Needed: the outer side and top of a crawler's left track beam, 300 a year. Datum: x rearward from the front axle, y negative to the left, z up from the ground, in mm.

- It is welded to the chassis wall, whose outer face is at y −404. Gussets stand on its top at z 216.
- An inner plate at y −420 to −424 closes the beam. Wheels between the two need 142 clear. The track is centred on y −495 and is 150 wide.
- Axles at x 0, 288 and 574, z 110, are held by M12 bolts. The fourth slides from x 800 to 906 on a 20 mm boss.
- The track's guide horns, within 30 of its centre, dip below z 216 ahead of x 85.
- A tension post, 40 wide, stands up through the top and sweeps x 700 to 818.
- Load: 5.3 kN at 3 g. Mud and stones.

Top and outer side come from one 4 mm S235 sheet, laser cut and folded. The corner that takes the knocks is therefore a bend and not a weld. The outer face ends at y −570, level with the track's edge, which leaves the wheels their 142 mm.

A 17 mm lip turned in by 35° stiffens the lower edge, which would otherwise be free between the axles.

The M12 bolts get 12.5 mm holes. The sliding axle gets a slot 20.3 mm wide, with 106 mm between its end centres. The top has two openings. The front one is 70 mm wide and runs back to x 105, so the horns pass with at least 5 mm a side. The rear one is 46 mm wide from x 698 and open at the end, so the post slides with 3 mm a side.

CAD program (CadQuery, mm):

```python
"""Left beam."""

import math
import cadquery as cq

TRACK_Y = 495
TRACK_W = 150
TRACK_T = 16
LUG_H = 14
HORN_NOTCH = (40, 70)  # long and wide, in the beam's top: the horns pass it with 9 to spare
WHEEL_R = 80
AXLE_X, AXLE_Z = (0, 288, 574, 890), LUG_H + TRACK_T + WHEEL_R
AXLE_BOLT = 12
SLOT_W = 20.3
WALL_Y = 400
WALL_T = 4
BEAM_T, BEAM_TOP, BEAM_X, BEAM_LIP_Z, BEAM_LIP, BEAM_LIP_ANGLE = 4, 216, (65, 840), 68, 17, 35
TENSION_T = 12
TENSION_W = 40
FORK_X = 802
FORK_PLAY = 3
TENSION_TRAVEL = 90
TENSION_SPARE = 16
WALL_OUT, BEAM_OUT = WALL_Y + WALL_T, TRACK_Y + TRACK_W / 2


def polar(r, degrees, about=(0, 0)):
    return about[0] + r * math.cos(math.radians(degrees)), about[1] + r * math.sin(math.radians(degrees))


def block(x0, x1, y0, y1, z0, z1):
    return cq.Workplane("XY", origin=(x0, y0, z0)).box(x1 - x0, y1 - y0, z1 - z0, centered=False)


def prism(plane, corners, start, end):
    """A prism through corners (x, y) or (x, y, radius), from start to end along the plane's normal."""
    base = cq.Workplane(plane).workplane(offset=start)
    body = base.polyline([c[:2] for c in corners]).close().extrude(end - start)
    for x, y, r in (c for c in corners if len(c) > 2):
        middle = base.plane.toWorldCoords((x, y, (end - start) / 2)).toTuple()
        body = body.edges(cq.selectors.NearestToPointSelector(middle)).fillet(r)
    return body


def beam_side(top, foot):
    """Side view of a track beam, with its axle holes and the rear axle's slot."""
    # the lip ends square to its bend
    side = prism("XZ", [(BEAM_X[0], top), (BEAM_X[0], BEAM_TOP - 9), (-52, 160, 44), (-27, 92, 60), (34, BEAM_LIP_Z + 3), (34, foot), (906, foot),
                        (906, BEAM_LIP_Z + 3), (929, 88, 30), (929, 152, 50), (BEAM_X[1], BEAM_TOP - 11), (BEAM_X[1], top)], 0, BEAM_OUT + 1)
    holes = (
        cq.Workplane("XZ", origin=(0, 1, 0))
        .pushPoints([(x, AXLE_Z) for x in AXLE_X[:3]])
        .circle(AXLE_BOLT / 2 + 0.25)
        .extrude(BEAM_OUT + 3)
    )
    slot = (
        cq.Workplane("XZ", origin=(0, 1, 0))
        .center(AXLE_X[3] + (TENSION_SPARE - TENSION_TRAVEL) / 2, AXLE_Z)
        .slot2D(TENSION_TRAVEL + TENSION_SPARE + SLOT_W, SLOT_W)
        .extrude(BEAM_OUT + 3)
    )
    return side.cut(holes).cut(slot)


def make_left_beam():
    y, z = BEAM_OUT - BEAM_T / 2, BEAM_TOP - BEAM_T / 2
    lip_end = polar(BEAM_LIP, BEAM_LIP_ANGLE - 90, (-y, BEAM_LIP_Z))
    miter = BEAM_T / 2 * math.tan(math.radians(BEAM_LIP_ANGLE / 2))
    inside = -BEAM_OUT + BEAM_T

    # bent sheet, with inside bend radii of its thickness
    sheet = prism("YZ", [
        (-WALL_OUT, BEAM_TOP),
        (-BEAM_OUT, BEAM_TOP, 2 * BEAM_T),
        (-BEAM_OUT, BEAM_LIP_Z - miter, 2 * BEAM_T),
        polar(BEAM_T / 2, BEAM_LIP_ANGLE - 180, lip_end),
        polar(BEAM_T / 2, BEAM_LIP_ANGLE, lip_end),
        (inside, BEAM_LIP_Z + miter, BEAM_T),
        (inside, BEAM_TOP - BEAM_T, BEAM_T),
        (-WALL_OUT, BEAM_TOP - BEAM_T),
    ], -60, 940)

    fork_slot = block(FORK_X - TENSION_T - TENSION_TRAVEL - 2, BEAM_X[1] + 1, -TRACK_Y - TENSION_W / 2 - FORK_PLAY,
                      -TRACK_Y + TENSION_W / 2 + FORK_PLAY, z - 5, z + 5)  # the fork's post slides here
    horn_notch = (
        cq.Workplane("XY", origin=(BEAM_X[0], -TRACK_Y, z))
        .box(2 * HORN_NOTCH[0], HORN_NOTCH[1], 10)
        .edges("|Z")
        .fillet(8)
    )
    return sheet.intersect(beam_side(BEAM_TOP + 1, 40)).cut(fork_slot).cut(horn_notch)


result = make_left_beam()
```
